This plate joins two piston rods to the moving table of an air slide and carries the customer's tool. Sizes in mm from centre line, mounting base and tool face.
- Rod ends: spools at ±11, 10.5 up; waist 6.5, from 3.65 to 8.05 back, between 9.5 flanges. They enter from below and need 0.5 float all round.
- Table behind: 55 wide, 21.5 to 34 up; M3 threads at ±23.5, 28 up; 2.5 mm pins at ±18.5, 31 up.
- Tool: M5 at ±22, 15.5 up.
- Fixed rail: 17.8 wide, 19.5 to 28 up, edges broken by 0.3; its end enters 3 from behind when home.
- Soft buffer behind, 13.5 up: 4 mm stem, gripping 4 of depth, with a barb needing 6 mm of width.
- At the stop the rods push forward with 158 N and the tool pulls with 353 N.
- 3,000 a year.

The spools set the thickness. Their 4.4 mm waist ends 8.05 mm back, so an 8 mm plate with a 3.7 mm step leaves a 4.3 mm web and 0.1 mm of play. The slots are 7.5 mm round the waist and 11.5 mm round the flange, and they flare toward the base so that the plate finds both spools when it is lowered.

But for a fine groove cut into the lower edge, the shape is all pockets and holes from two faces, so it is milled from 6061-T6 flat bar and anodised. A 21 × 10.5 mm window clears the rail by 0.88 mm at its rounded corners and by more elsewhere.

At the stop the plate bends about its screws. There the moment is 158 × 17.5 + 353 × 12.5 = 7,180 N mm. Leaving out the window and both counterbores, 21.6 mm of width remains, at 31 MPa.

The pins are tight in this plate and slide into the table, so the plate comes off with its pins. Their 2.49 mm holes are plugged while the plate is anodised: a hard coat would take 0.025 mm off the diameter and more than double the grip.

The model, in FreeCAD:

```python
"""End plate. x runs from the centre line, y up from the mounting base, z back from the tool face."""

import math
import FreeCAD as App
import Part
from FreeCAD import Vector

HEIGHT = 34  # mounting base to table top
HALF_WIDTH = 27.5  # centre line to either side
BORE_X, BORE_Y = 11, 10.5
EDGE = 0.3  # broken edges and hole mouths
SIDES = (-1, 1)
CLEAR = {2: 2.2, 3: 3.4, 4: 4.5}
COUNTERBORE = {3: 6.2, 4: 7.5}
POINT = 140  # drills
PLATE_T = 8
PLATE_Y = (3, 33.5)
PLATE_STEP = 3.7  # depth of the wide part of each slot
WAIST_SLOT = (7.5, 9)  # across the seat, across the mouth
FLANGE_SLOT = (11.5, 13)
WINDOW_W, WINDOW_Y, WINDOW_R = 21, (18.5, 29), 2.5  # takes the rail's nose
TOOL_HOLES = [(side * 22, 15.5) for side in SIDES]  # M5
PLATE_SCREWS, PLATE_SUNK = [(side * 23.5, 28) for side in SIDES], 3.3  # M3, set toward the rods, so that the joint stays shut at the stops
PLATE_PINS = [(side * 18.5, 31) for side in SIDES]
PIN_D = 2.5
PIN_GRIP, PIN_DEPTH, PIN_PILOT_D, PIN_PILOT_DEPTH = 0.01, 4.5, 2.3, 5.5  # tight in the plate, a slip fit in the table
MARK_X, MARK_DEPTH = -23, 0.25  # fine groove in the lower edge
PAD_Y = 13.5
PAD_SEAT_D, PAD_SEAT_DEPTH = 6, 4
STEM_D = 4
TABLE_CHAMFER = 2.5
Z = Vector(0, 0, 1)


def point_length(d):
    return d / 2 / math.tan(math.radians(POINT / 2))


def mouths(outward, points):
    """Where holes begin, on a face that looks along outward, and which way they go."""
    return [(Vector(*point), outward * -1) for point in points]


def bored(places, d, depth, chamfer_to=0):
    """Flat-bottomed or through holes, as solids to cut away."""
    tools = []
    for point, inward in places:
        tools.append(Part.makeCylinder(d / 2, depth, point, inward))
        if chamfer_to:
            tools.append(Part.makeCone(chamfer_to / 2, d / 4, chamfer_to / 2 - d / 4, point, inward))
    return tools


def drilled(places, d, depth):
    """Blind holes that end in the drill's point."""
    tips = [Part.makeCone(d / 2, 0, point_length(d), point + inward * depth, inward) for point, inward in places]
    return bored(places, d, depth) + tips


def tapped(places, size, thread):
    """Threads with a chamfered mouth."""
    return bored(places, size, thread, size + 2 * EDGE)


def pin_holes(places, d):
    return drilled(places, PIN_PILOT_D, PIN_PILOT_DEPTH) + bored(places, d, PIN_DEPTH, PIN_D + 2 * EDGE)


def counterbored(places, size, sunk, through):
    d = COUNTERBORE[size]
    return bored(places, CLEAR[size], through) + bored(places, d, sunk, d + EDGE)


def prism(points, height):
    corners = [Vector(x, y, 0) for x, y in points]
    return Part.Face(Part.makePolygon(corners + corners[:1])).extrude(Z * height)


def end_edges(part):
    """The outlines of a prism's two end faces."""
    return [e for e in part.Edges if e.BoundBox.ZLength < EDGE]


def flared_slots(seat, mouth, depth):
    """Round seats about both rods that widen toward the base, as a lead-in for the spools."""
    reach = BORE_Y - PLATE_Y[0]
    flare = math.asin(mouth / 2 / math.hypot(reach, mouth / 2)) - math.asin(seat / 2 / math.hypot(reach, mouth / 2))
    x, y = seat / 2 * math.cos(flare), seat / 2 * math.sin(flare)
    arc = Part.Arc(Vector(x, y, 0), Vector(0, seat / 2, 0), Vector(-x, y, 0)).toShape()
    sides = Part.makePolygon([
        Vector(-x, y, 0),
        Vector(-mouth / 2, -reach, 0),
        Vector(mouth / 2, -reach, 0),
        Vector(x, y, 0),
    ])
    slot = Part.Face(Part.Wire([arc] + sides.Edges)).extrude(Z * depth)
    return [slot.translated(Vector(side * BORE_X, BORE_Y, 0)) for side in SIDES]


def plate_outline():
    low, high = PLATE_Y
    corner = TABLE_CHAMFER - (HEIGHT - high)
    return [
        (-HALF_WIDTH + EDGE, low),
        (HALF_WIDTH - EDGE, low),
        (HALF_WIDTH, low + EDGE),
        (HALF_WIDTH, high - corner),
        (HALF_WIDTH - corner, high),
        (-HALF_WIDTH + corner, high),
        (-HALF_WIDTH, high - corner),
        (-HALF_WIDTH, low + EDGE),
    ]


def plate_window():
    window = Part.makeBox(WINDOW_W, WINDOW_Y[1] - WINDOW_Y[0], PLATE_T, Vector(-WINDOW_W / 2, WINDOW_Y[0], 0))
    return window.makeFillet(WINDOW_R, [e for e in window.Edges if e.BoundBox.ZLength > PLATE_T / 2])


plate = prism(plate_outline(), PLATE_T)
plate = plate.makeChamfer(EDGE, end_edges(plate))

cuts = flared_slots(*WAIST_SLOT, PLATE_T)
cuts += flared_slots(*FLANGE_SLOT, PLATE_STEP)
cuts.append(plate_window())
cuts += tapped(mouths(-Z, [(x, y, 0) for x, y in TOOL_HOLES]), 5, PLATE_T)
cuts += counterbored(mouths(-Z, [(x, y, 0) for x, y in PLATE_SCREWS]), 3, PLATE_SUNK, PLATE_T)
cuts += pin_holes(mouths(Z, [(x, y, PLATE_T) for x, y in PLATE_PINS]), PIN_D - PIN_GRIP)
cuts += bored(mouths(-Z, [(0, PAD_Y, 0)]), PAD_SEAT_D, PAD_SEAT_DEPTH)
cuts += bored(mouths(Z, [(0, PAD_Y, PLATE_T)]), STEM_D, PLATE_T, STEM_D + 2 * EDGE)
cuts.append(prism([
    (MARK_X + MARK_DEPTH, PLATE_Y[0]),
    (MARK_X, PLATE_Y[0] + MARK_DEPTH),
    (MARK_X - MARK_DEPTH, PLATE_Y[0]),
    (MARK_X, PLATE_Y[0] - MARK_DEPTH),
], PLATE_T))
for tool in cuts:
    plate = plate.cut(tool)

result = plate.removeSplitter()
Part.show(result)
```
